A washing turntable finds its loading position with one inductive switch under the deck. The switch needs a target that turns with the deck.

- The target's first edge tells the table to creep; its second edge stops it. On its way to the loading position the deck turns counterclockwise, seen from above. The signal must last at least 90 mm of travel.
- The switch is 12 mm in diameter, 490 mm from the deck's axis, and looks up. It senses any metal within 4 mm.
- Its face lies 2.5 mm below the underside of a ring welded under the deck. The ring is 6 mm thick, with an inner radius of 525 mm.
- Spokes 40 mm wide lie on top of the ring. The stop edge belongs on the centre line of one.
- The stop must repeat within 2 mm at the switch.
- Wet, outdoors. 20 a year.

The flag is a flat sector that fits against the ring's inner edge, where it is welded. It is cut from 6 mm sheet, as thick as the ring, so their undersides are flush and the switch sees its 2.5 mm gap. The spokes are 8.5 mm from the switch's face, beyond its 4 mm range, and give no false signal.

The sector spans 12°. At 490 mm radius that is 103 mm of travel.

Both ends lie on radii of the deck. The stop edge therefore crosses the switch squarely, and a small radial error of the switch does not shift the stop.

It is 60 mm wide, from 465 to 525 mm, so the 12 mm switch has at least 19 mm of metal on either side.

Laser cutting gives the arc and both edges in one pass. Stainless 304 welds to the ring and needs no paint.

The model, in build123d:

```python
"""Home flag. Lies inside the ring (the track), and flush with it; its stop edge lies on +X."""

from math import cos, radians, sin
from build123d import *

def polar(r, angle, z=0):
    return Vector(r * cos(radians(angle)), r * sin(radians(angle)), z)


ROLLER_R = 550
TRACK_W = 50
TRACK_T = 6
FLAG_ANGLE, FLAG_W = 12, 60  # the table creeps from the flag's first edge, and stops at its second

outer = ROLLER_R - TRACK_W / 2
with BuildPart() as part:
    with BuildSketch():
        Polygon((0, 0), polar(2 * outer, 0), polar(2 * outer, FLAG_ANGLE), align=None)
        Circle(outer, mode=Mode.INTERSECT)
        Circle(outer - FLAG_W, mode=Mode.SUBTRACT)
    extrude(amount=TRACK_T)

result = part.part
```
